Two joints of a robot arm have a hollow motor built onto the reducer's back. This part holds the motor's fixed half and lines up what follows. 600 a year.

From the reducer's back, z = 0:
- Reducer: collar 70 across and 2 high; four M3 threads on 82.5.
- Stator: 70 across, z = 16 to 34; windings reach z = 39. It is bonded in and must shed its heat.
- Shaft bearing: 35 × 47 × 7, starting at z = 41, free to move 0.5 mm along the axis.
- Brake: 72 across, face at z = 50, centred here; four M3 on 64.
- The stator's leads leave sideways behind the windings, through a grommet for a 9 mm hole.
- The finished motor passes through a 90 mm bore.
- Peak torque 3.5 N m.

Rotor and stator must share an axis, so I turn the housing from 6061-T6, which also conducts the stator's heat away.

One 70.05 mm bore fits over the reducer's collar and takes the stator, which stops on a step at z = 34. At 3.5 N m the bond carries only 3.5 / 0.035 = 100 N over about 3,960 mm². The wall round it is 3 mm.

A 9 mm floor starts at z = 41, 2 mm behind the windings. It holds the bearing in a seat 7.5 mm wide, which leaves the 0.5 mm of float. A rim 2 mm high centres the brake.

The flange is 89 mm across, so it passes the 90 mm bore, and the screw heads on 82.5 just clear the 76 mm body.

A 9 mm pocket runs 12 mm inward through the floor's edge and breaks into the winding space. The leads turn outward there, and 2.5 mm of metal remains beside the bearing.

The model, in FreeCAD:

```python
"""Motor housing 400 W."""

import math
import FreeCAD as App
import Part
from FreeCAD import Vector

LEAD_IN = 0.5  # chamfer of bores and spigots
FLOAT = 0.5  # room along the axis for a bearing that backs up a reducer's own; its outer ring slides in an H7 seat
CLEAR = {3: 3.4, 4: 4.5, 5: 5.5, 6: 6.6, 8: 9, 10: 11}
STACK_400W = 18
STATOR_D = 70
STACK_START = 16
CAN_D, CAN_FLANGE_D, CAN_FLANGE_T, CAN_CIRCLE, CAN_FLOOR, CAN_TAIL = 76, 89, 5, 82.5, 9, 16  # tail: from the stack to the brake's face
CAN_RIM = 2  # it pilots the brake, whose spigot pilots the read head, whose bore pilots the end cap
LEAD_HOLE, LEAD_Z, LEAD_DEPTH = 9, 10.5, 12  # a pocket behind the end winding, in which the stator's leads turn outward; past the stack
MOTOR_BEARING = (35, 47, 7)  # 6807
BRAKE_D = 72
BRAKE_CIRCLE = 64


def polar(r, angle):
    return r * math.cos(math.radians(angle)), r * math.sin(math.radians(angle))


def ring(d, count):
    """Places on a bolt circle; they straddle the x axis."""
    return [polar(d / 2, 180 / count + k * 360 / count) for k in range(count)]


def turned(profile):
    """A body of revolution about z, from (diameter, z) points."""
    points = [Vector(d / 2, 0, z) for d, z in profile]
    face = Part.Face(Part.makePolygon(points + points[:1]))
    return Part.makeSolid(face.revolve(Vector(0, 0, 0), Vector(0, 0, 1), 360))


def can_length(stack):
    return STACK_START + stack + CAN_TAIL


def can_profiles(stack):
    end, stop, seat = can_length(stack), STACK_START + stack, STATOR_D + 0.05
    od, width, floor = MOTOR_BEARING[1] + 0.01, MOTOR_BEARING[2] + FLOAT, end - CAN_FLOOR
    return ([(CAN_FLANGE_D - 1, 0), (CAN_FLANGE_D, 0.5), (CAN_FLANGE_D, CAN_FLANGE_T - 0.5), (CAN_FLANGE_D - 1, CAN_FLANGE_T), (CAN_D, CAN_FLANGE_T),
             (CAN_D, end + CAN_RIM - 0.5), (CAN_D - 1, end + CAN_RIM)],
            [(seat + 1, 0), (seat, LEAD_IN), (seat, stop), (STATOR_D - 2, stop), (STATOR_D - 2, floor), (od + 1, floor), (od, floor + LEAD_IN),
             (od, floor + width), (od - 4, floor + width), (od - 4, end), (BRAKE_D, end), (BRAKE_D, end + CAN_RIM - LEAD_IN), (BRAKE_D + 1, end + CAN_RIM)])


def can_cuts(stack):
    end = can_length(stack)
    # clearance holes through the flange
    cuts = [Part.makeCylinder(CLEAR[3] / 2, CAN_FLANGE_T + 0.5, Vector(x, y, 0)) for x, y in ring(CAN_CIRCLE, 4)]
    # M3 threads through the floor, for the brake
    depth = CAN_FLOOR + 1.2
    cuts += [Part.makeCylinder(3 / 2, depth, Vector(x, y, end - depth)) for x, y in ring(BRAKE_CIRCLE, 4)]
    # pocket for the leads, cut from 1 mm outside the wall
    cuts.append(Part.makeCylinder(LEAD_HOLE / 2, LEAD_DEPTH + 1,
                                  Vector(CAN_D / 2 - LEAD_DEPTH, 0, STACK_START + stack + LEAD_Z), Vector(1, 0, 0)))
    return cuts


outside, inside = can_profiles(STACK_400W)
piece = turned(outside + inside[::-1])
for cutter in can_cuts(STACK_400W):
    piece = piece.cut(cutter)

result = piece.removeSplitter()
Part.show(result)
```
